A flat lead of three wires, each 1.2 mm across at 1.2 pitch, leaves a small servo through its end wall. Design the piece that seals the lead, holds it and spares it a sharp bend.

The wall is 1.1 thick, but only 0.5 over the lowest 1.2, where a gasket lies behind it and butts with its two ends against the piece. It has a notch 5 wide and 2.65 high, open at the bottom and flared by 0.12 a side over the lowest 0.2. A flat-topped cover closes the notch from below. The wires' centre line lies 1.4 above that cover. The piece is pushed into the notch from the open side with the lead already through it, and must then stay trapped.

The servo is dropped through a close chassis opening, so whatever stands outside must yield. Water and mud are normal. We build 30,000 servos a year, with one lead each.

Everything here depends on a soft, springy material, so the piece is compression moulded in silicone round a core that forms the passage.

The neck is 0.15 wider than the notch and 0.3 higher, and so fills it under squeeze when the cover closes. It follows the notch's flare. A collar 6.6 × 3.4 outside and a flange 4 high inside overlap the opening above and below, which traps the piece against a pull on the lead.

A plain slot would leak between round wires. The passage follows them instead: three lobes of 1.08 on 1.2 wires, joined by webs 0.5 high.

Outside, a nose 3.9 long tapers from 5.8 × 2.8 to 5.4 × 2.4 and spreads the bend. The collar is 1.2 thick and yields, like the nose, but the wires inside do not, so a close chassis opening needs a notch for them.

The part in CadQuery (millimetres):

```python
"""Grommet. x runs outward from the middle of the servo, with the wall's outside at LENGTH / 2; z = 0 is the wires' centre line.

LOWER_SEAM (the top of the cover), NOTCH_TOP and LEAD_Z are heights above the servo's base.
"""

import cadquery as cq

LENGTH = 29
LOWER_SEAM = 6.5
SEAT_LEAD, SEAT_LEAD_H = 0.12, 0.2  # flare of the notch's mouth: width a side, and height
NOTCH_W, NOTCH_TOP = 5, 9.15
LEAD_Z, LEAD_D = 7.9, 1.2
LEAD_GRIP, LEAD_WEB = 0.12, 0.5  # the passage is this much under the wires, and this high between them
COLLAR_L, COLLAR_W, COLLAR_H = 1.2, 6.6, 3.4
NOSE_L, NOSE_ROOT, NOSE_TIP = 3.9, (5.8, 2.8), (5.4, 2.4)
FLANGE_X, FLANGE_L, FLANGE_H, GROMMET_SQUEEZE = 13.25, 0.8, 4, 0.15


def notch(x, squeeze=0, z=0):
    """The grommet's notch, which flares at its mouth; with squeeze, the neck that fills it, z lower."""
    side, mouth, top = (NOTCH_W + squeeze) / 2, LOWER_SEAM - z, NOTCH_TOP + squeeze - z
    half = [(side + SEAT_LEAD, mouth - squeeze), *[(side + SEAT_LEAD, mouth)] * bool(squeeze), (side, mouth + SEAT_LEAD_H), (side, top)]
    outline = half + [(-y, height) for y, height in reversed(half)]
    return cq.Workplane("YZ", origin=(x, 0, 0)).polyline(outline).close()


def lead_passage(x):
    """Follows the three wires of the flat lead, to seal on them and hold them."""
    passage = (
        cq.Sketch()
        .rarray(LEAD_D, 1, 3, 1)
        .circle((LEAD_D - LEAD_GRIP) / 2)
        .reset()
        .rect(2 * LEAD_D, LEAD_WEB)
        .clean()
    )
    return cq.Workplane("YZ", origin=(x, 0, 0)).placeSketch(passage)


def rounded(width, height, radius):
    return cq.Sketch().rect(width, height).vertices().fillet(radius)


wall, nose = LENGTH / 2, LENGTH / 2 + COLLAR_L
collar = (
    cq.Workplane("YZ", origin=(wall, 0, 0))
    .placeSketch(rounded(COLLAR_W, COLLAR_H, 0.6))
    .extrude(COLLAR_L)
    .faces(">X")
    .edges()
    .fillet(0.25)
)
tube = (
    cq.Workplane("YZ", origin=(nose, 0, 0))
    .placeSketch(
        rounded(*NOSE_ROOT, 0.7),
        rounded(*NOSE_TIP, 0.7).moved(cq.Location(cq.Vector(0, 0, NOSE_L))),
    )
    .loft(ruled=True)
    .faces(">X")
    .edges()
    .fillet(0.3)
)

# Neck, squeezed in the notch, and the flange behind the wall
neck = notch(FLANGE_X, GROMMET_SQUEEZE, LEAD_Z).extrude(wall - FLANGE_X)
flange = (
    cq.Workplane("YZ", origin=(FLANGE_X, 0, 0))
    .placeSketch(rounded(NOTCH_W + GROMMET_SQUEEZE, FLANGE_H, 0.4))
    .extrude(-FLANGE_L)
)

result = (
    collar.union(tube)
    .union(neck)
    .union(flange)
    .cut(lead_passage(wall).extrude(2 * NOSE_L, both=True))
)
```
